A shop kiosk of up to 500 kg is lifted by two M12 eye bolts in its roof, and each needs a solid anchor under the 1.5 mm roof sheet. The anchor spans two 40 mm square steel tubes whose facing sides are 361.5 mm apart and whose tops touch the sheet. The eye stands 31 mm from the inner tube's face, midway across the tube's post below. Its thread is 20.5 mm long, measured from the top of the sheet. Each eye is pulled straight up with half the weight. The underside also takes a 20 mm square adhesive cable clip, 153 or 213 mm from the eye. The frame is painted after joining. We need 24 a year.

Flat bar, 40 × 25 mm, sawn to 361.5 mm, fits between the tubes and is welded to both. S235 matches the tubes and welds without preparation. The 40 mm width gives a full-width seam at each end.

The eye's thread reaches 19 mm below the sheet, so 25 mm of depth holds all of it and the bolt never touches the clip's face. The M12 hole is tapped right through.

With 2450 N at 31 mm from one end, the bar bends with 2450 × 31 × 330.5/361.5 = 69 N m. At the hole, 28 mm of width remain: 28 × 25²/6 = 2917 mm³, and so 24 MPa. The thread sets the depth, not the strength. One drawing serves both sides, since the bar can be turned end for end.

The model, in build123d:

```python
"""Lifting bar. The origin is the middle of its top face, which touches the sheet's underside; the inner tube is at the -x end."""

from build123d import *

Z = Vector(0, 0, 1)
WIDE = 1800
SHEET = 1.5
BAY_EDGE = 477
EYE_BOLTS = (528, 690)
FRAME_SECTION = (40, 2, 3)
TUBE = FRAME_SECTION[0]
FRAME_X = WIDE / 2 - SHEET - TUBE / 2
LIFTING_BAR = 25


def outline(points, plane=Plane.XY):
    """A face through points (u, v); a third number rounds that corner."""
    face = Face(Wire.make_polygon([Vector(p[0], p[1]) for p in points]))
    for p in points:
        if len(p) > 2 and p[2]:
            face = face.fillet_2d(p[2], [face.vertices().sort_by_distance((p[0], p[1], 0))[0]])
    return plane * (face if face.normal_at().Z > 0 else -face)


def oblong(u0, u1, v0, v1, radius=0, plane=Plane.XY):
    return outline([(u0, v0, radius), (u1, v0, radius), (u1, v1, radius), (u0, v1, radius)], plane)


def across_z(z):
    return Plane.XY.offset(z)


def block(x0, x1, y0, y1, z0, z1, radius=0, mode=Mode.ADD):
    """A box between limits, with rounded upright edges."""
    extrude(oblong(x0, x1, y0, y1, radius, across_z(z0)), z1 - z0, dir=Z, mode=mode)


def holes(spots, diameter):
    """Through holes along z."""
    with Locations(*spots):
        Cylinder(diameter / 2, 400, mode=Mode.SUBTRACT)


HALF_TUBE = TUBE / 2

half = (FRAME_X - BAY_EDGE - TUBE) / 2
with BuildPart() as bar:
    block(-half, half, -HALF_TUBE, HALF_TUBE, -LIFTING_BAR, 0)
    holes([(EYE_BOLTS[0] - (FRAME_X + BAY_EDGE) / 2, 0)], 12)

result = bar.part
```
